A toy quadcopter has a head light in its chin: one round 3 mm LED behind a slot with rounded ends. The slot is 8.24 mm wide and at least 3.24 mm high, in a 1 mm ABS wall whose top leans forward by 11 degrees, so that the lamp looks slightly down. The LED lies square to that wall, on the slot's centre, with its dome just behind the wall and a 3.8 mm flange about 5 mm further in. Design the window piece, which must also hold the LED in line while it is glued. It is fitted from inside the open shell, sees only light knocks and is needed 100,000 times a year.

Holding the LED in the lens saves a bracket and keeps the lamp centred whatever the shell does. Two curved cheeks stand 3 mm out from the back of the lens, with a bore of 3.04 to 3.09 mm for the 3 mm LED. They end short of its flange, and the gaps above and below them leave room for glue.

The window itself is 8 x 3 mm, 0.12 mm clear of the slot at its ends, with 3 degrees of taper so that it centres as it goes in. It stands 0.3 mm proud. Behind the wall a 0.85 mm flange reaches 1.8 mm past each end, and that is where it is cemented.

I mould it in blue polystyrene, which passes the light and bonds to the ABS wall. All features point along the LED's axis, so a plain two-part mould makes it. But stiff polystyrene would drag on the steel if the 3 mm cheeks had no draft. So they have 0.5 degrees inside and out, which opens the bore from 3.04 mm at its root to 3.09 mm at its mouth.

The part in CadQuery (millimetres):

```python
"""Nose lens. z = 0 is the wall's outer face; z points out of the craft along the LED's axis, and x runs along the slot."""

import math
import cadquery as cq

WALL = 1.0
LENS_PROUD = 0.3
LENS_TAB = 1.8
LIGHT_L = 8
LIGHT_W = 3


def make_nose_lens():
    seat = -WALL - 0.03
    lens = (
        cq.Workplane("XY", origin=(0, 0, seat))
        .slot2D(LIGHT_L, LIGHT_W)
        .extrude(LENS_PROUD - seat, taper=3)
    )
    flange = (
        cq.Workplane("XY", origin=(0, 0, seat - 0.85))
        .box(LIGHT_L + 2 * LENS_TAB, LIGHT_W + 0.2, 0.85, centered=(True, True, False))
        .edges("|Z")
        .fillet(0.6)
    )

    # cradle for the 3 mm LED
    cradle = cq.Workplane("XY", origin=(0, 0, seat - 0.85))
    for depth in (0, 3):
        draft = depth * math.tan(math.radians(0.5))  # draft, inside and out
        outer = 2.4 - draft
        inner = 1.52 + draft
        y = 2.2 / 2 - draft
        x_outer = math.sqrt(outer**2 - y**2)
        x_inner = math.sqrt(inner**2 - y**2)
        cradle = (
            cradle.workplane(offset=-depth)
            .moveTo(x_inner, -y)
            .lineTo(x_outer, -y)
            .threePointArc((outer, 0), (x_outer, y))
            .lineTo(x_inner, y)
            .threePointArc((inner, 0), (x_inner, -y))
            .close()
        )
    cradle = cradle.loft()

    return lens.union(flange).union(cradle).union(cradle.mirror("YZ"))


result = make_nose_lens()
```
